- Hollow motor shaft of a robot joint: carries the magnets and drives the gear's input at 2,400 rpm, 3.6 N m peak.
- Datum: front face of the main ball bearing; rearward positive, in mm.
- Main bearing: 40 × 52 × 7, from 0 to 7.
- Gear input: a Ø40.04 recess from −2 to 0; four M3 screws arrive on Ø33.5.
- Magnet ring: bore 47, from 11 to 27, slid on from the front.
- Two small bearings, outside Ø32, from 31 to 39. They run on a fixed-length tube, which is Ø26.4 ahead of them.
- Brake disc: from 33.6 to 35.6, pushed on from the rear, bore Ø42.3 with two flats 38.15 apart; 1.7 N m. Behind it the brake's bore is Ø39.
- Encoder carrier: bore 34.6, from 42 to 46.7.
- Dry and clean inside the joint; 600 a year.

Seven neighbours sit on one axis, so every seat is a turned step. Diameters rise from the front to a Ø51 collar and fall again behind it. The magnet ring slides on from the front and stops at the collar; disc and carrier come from the rear.

The Ø40.01 journal is 9 mm long for a 7 mm bearing. The 2 mm left over centre the gear input, which four M3 threads hold.

Inside, Ø27 clears the tube by 0.3 mm all round. The small bearings are bonded in a Ø32.02 bore, against a lip. The wall is thinnest under the encoder carrier, (34.56 − 32.02) / 2 = 1.27 mm, which is one reason for 42CrMo4. Pre-hardened bar needs no heat treatment that could distort it.

Two milled flats, 38 mm apart, drive the brake disc. They are wider than the Ø37 neck behind, so the disc slides over it.

The model, in CadQuery:

```python
"""Rotor shaft 32. Here z = 0 is the seat of the joint's crossed roller bearing, called the main bearing below.
The brief's datum, the front face of the 40 x 52 x 7 ball bearing, lies at z = 52.5; both count rearward."""

import cadquery as cq

PILOT = 2  # depth of a centring recess
SLIP = 0.04
BOND = 0.02  # play of a seat that is set in retaining compound
LEAD_IN = 0.3
PITCH = 0.5
HUB = 3  # the output shaft's flange, between main bearing and flexspline
SEAL_WIDTH, LARGE_WIDTH = 4, 7
END_TURNS = 4
BRAKE_LENGTH = 13
BRAKE_HUB = 4.5

# Stations run from the main bearing's seat toward the motor.
spline_width = 14
cup = (82, 28)  # diameter, length to the circular spline
wave_screw = (3, 25, 33.5)  # diameter, length, circle
tube = (25, 21, 18)  # outside, bore, the sleeve's bore
large = (6808, 40, 52)  # number, bore, outside
small = (6705, 25, 32)
stator = (94, 58, 24)  # outside, bore, length
rotor_bore = 47

spline_z = HUB + cup[1]
support_z = spline_z + spline_width
seal_z = support_z + PILOT
large_z = seal_z + SEAL_WIDTH + 1.5
stator_z = large_z + LARGE_WIDTH
stator_end = stator_z + stator[2]
brake_z = stator_end + 1
plate_z = brake_z + BRAKE_LENGTH
tail_z = stator_end
carrier_z = plate_z - 3
shaft_end = plate_z + 1.7
neck = small[2] + 5  # of the rotor shaft, inside the brake
brake_hub = (neck + 5, neck + 1)  # diameter, across its flats
carrier_seat = neck - 2.4

start, rotor_end = large_z - PILOT, stator_end - END_TURNS

# radii of the outside, from the front
large_r = (large[1] + 0.01) / 2
shoulder_r = (large[1] + 3) / 2
rotor_r = (rotor_bore - SLIP) / 2
rim_r = (rotor_bore + 4) / 2
hub_r = brake_hub[0] / 2
neck_r = neck / 2
carrier_r = (carrier_seat - SLIP) / 2

# radii of the bore, from the front
tube_r = (tube[0] + 2) / 2
stop_r = (small[2] - 2.5) / 2
tail_r = (small[2] + BOND) / 2

# half section, with a lead-in on each square outside corner
c = LEAD_IN
outside = [
    (large_r - c, start), (large_r, start + c), (large_r, stator_z),
    (shoulder_r - c, stator_z), (shoulder_r, stator_z + c), (shoulder_r, stator_z + END_TURNS),
    (rotor_r - c, stator_z + END_TURNS), (rotor_r, stator_z + END_TURNS + c), (rotor_r, rotor_end),
    (rim_r - c, rotor_end), (rim_r, rotor_end + c), (rim_r, stator_end - c), (rim_r - c, stator_end),
    (hub_r, stator_end), (hub_r, brake_z + BRAKE_HUB - c), (hub_r - c, brake_z + BRAKE_HUB),
    (neck_r, brake_z + BRAKE_HUB), (neck_r, carrier_z - c), (neck_r - c, carrier_z),
    (carrier_r, carrier_z), (carrier_r, shaft_end - c), (carrier_r - c, shaft_end),
]
inside = [
    (tail_r + c, shaft_end), (tail_r, shaft_end - c), (tail_r, tail_z),
    (stop_r + c, tail_z), (stop_r, tail_z - c), (stop_r, tail_z - 1),
    (tube_r + c, tail_z - 1), (tube_r, tail_z - 1 - c), (tube_r, start + c), (tube_r + c, start),
]
shaft = cq.Workplane("XZ").polyline(outside + inside).close().revolve(360, (0, 0, 0), (0, 1, 0))

# They drive the brake's disc.
across = brake_hub[1]
flats = (
    cq.Workplane("XY", origin=(0, 0, brake_z))
    .pushPoints([(way * (across / 2 + 5), 0) for way in (-1, 1)])
    .rect(10, across)
    .extrude(BRAKE_HUB)
)

# tapped holes in the front face; the drill runs out past the tap
depth = 1.5 + 2.2 * wave_screw[0]
run_out = 2 * PITCH
spots = cq.Workplane("XY", origin=(0, 0, start)).polarArray(wave_screw[2] / 2, 0, 360, 4)
threads = spots.circle(wave_screw[0] / 2).extrude(depth)
drills = spots.circle((wave_screw[0] - PITCH) / 2).extrude(depth + run_out)

result = shaft.cut(flats).cut(threads).cut(drills)
```
